- A narrow cover that closes a robot's top between its display and its tail, and holds the display's two rear corners.
- Datum: centreline and the tail face; heights from the cover's support plane.
- Supports: two M3 pillars at x ±60.5 mm, 6.5 mm ahead of the tail.
- Display: M3 threaded spacers at x ±79 mm, 6.5 mm ahead of the tail, level with the pillars' tops. Its glass ends 13 mm ahead of the tail and stands 3.5 mm above the support plane.
- Wireless aerials sit 16 mm below, close to the tail; the cover shouldn't screen them.
- Load: 25 N down at each spacer when someone leans on the display.
- Visible, wiped clean, indoors. 1,200 a year.

The aerials just below speak against metal. Black cast acrylic lets radio through and comes off the laser with its final colour, so it needs no coating.

The strip is 170 × 12.5 mm and 3 mm thick. That leaves 0.5 mm to the display's glass and puts the top 0.5 mm below it. The ends pass the spacers' centres by 6 mm, and the corners have a 2 mm radius.

The worst section is at a pillar. The spacer hangs 18.5 mm outside it, so 25 N makes 463 N mm. Through the 3.4 mm hole, 9.1 mm of width is left: 463/(9.1 × 3²/6) = 34 MPa. That is about half the strength of cast acrylic, so the screws should be tightened lightly. The strip has no holes but those for its four screws, since any other would let dirt and wiping water into the robot.

CAD program (CadQuery, mm):

```python
"""Rear deck. y = 0 lies 152 mm ahead of the tail face, and y runs toward the tail; z = 0 is the support plane."""

import cadquery as cq

TAIL_Y = 152
M3_HOLE = 3.4
DECK_T = 3
DECK_CORNER, REAR_DECK_HALF, REAR_DECK_Y = 2, 85, 139.5
PILLARS = [(s * x, y) for x, y in ((63.5, -5), (60.5, 145.5)) for s in (-1, 1)]
DISPLAY_Y = 86
DISPLAY_HOLES = [(s * 79, DISPLAY_Y + t * 59.5) for s in (-1, 1) for t in (-1, 1)]


deck = (
    cq.Workplane("XY")
    .center(0, (REAR_DECK_Y + TAIL_Y) / 2)
    .rect(2 * REAR_DECK_HALF, TAIL_Y - REAR_DECK_Y)
    .extrude(DECK_T)
    .edges("|Z")
    .fillet(DECK_CORNER)
    .faces(">Z")
    .workplane(origin=(0, 0, DECK_T))
    .pushPoints([*PILLARS[2:], *DISPLAY_HOLES[1::2]])
    .hole(M3_HOLE)
)

result = deck
```
